The handwheel of a valve gearbox drives its worm through this part. Measure everything from the worm's middle, positive toward the handwheel.

Two bushes of 12 mm bore run from 31 to 39 mm on each side, with a 12 mm lip seal outside each, from 39 to 42 mm. The worm has a 12 mm bore and a 4 mm cross hole at +17. The handwheel's hub, also 12 mm in bore, runs from +101 to +127, with its 4 mm cross hole at +121. Both are held by spring pins. Worst case is 200 N on a 152 mm rim centred at +109. Thrust bearings take the worm's end force. The outer end stands in the rain, and the shaft is slid in through one seal. Annual need: 3,000.

Rain and two rubber lips call for a smooth shaft that won't rust, so it is 420 stainless bar, ground to 11.96 mm and passivated. It has one diameter from end to end, so it slides through bushes, bearings and worm from one side.

The rim's 200 N acts 70 mm outside the bush. That is 14 N m, or 83 MPa of bending at the bush, with 45 MPa of shear from the 15.2 N m of torque. Even doubled at the cross holes, these don't need a hardened shaft.

It runs from -43 to +127 mm: just through the far seal, and flush with the hub's end. Chamfers of 0.8 mm lead it into the seal lips. The two 4 mm cross holes are drilled in a jig, both in the same direction. The outer one is 6 mm from the end, which leaves 4 mm of metal beyond the pin. The inner one passes through a seal as the shaft is slid in, and sharp edges there could cut the lip, so both its mouths are rounded by 0.5 mm and polished.

The part in CadQuery (millimetres):

```python
"""Input shaft."""

import cadquery as cq

RUN_PLAY = 0.04
PIN_D = 4
WORM_PIN_X = 17
MOUTH_R = 0.5  # polished too, since the worm's pin hole passes through a seal
SHAFT_D, SHAFT_ENDS, SHAFT_CHAMFER = 12, (-43, 127), 0.8
HUB_PIN_X = 121

shaft = (
    cq.Workplane("XY", origin=(0, 0, SHAFT_ENDS[0]))
    .circle((SHAFT_D - RUN_PLAY) / 2)
    .extrude(SHAFT_ENDS[1] - SHAFT_ENDS[0])
    .faces("<Z or >Z")
    .edges()
    .chamfer(SHAFT_CHAMFER)
)

pins = (
    cq.Workplane("XZ")
    .pushPoints([(0, WORM_PIN_X), (0, HUB_PIN_X)])
    .circle(PIN_D / 2)
    .extrude(SHAFT_D, both=True)
)

worm_pin_hole = cq.selectors.BoxSelector(
    (-PIN_D, -SHAFT_D, WORM_PIN_X - PIN_D), (PIN_D, SHAFT_D, WORM_PIN_X + PIN_D)
)

result = shaft.cut(pins).edges(worm_pin_hole).edges("<Y or >Y").fillet(MOUTH_R)
```
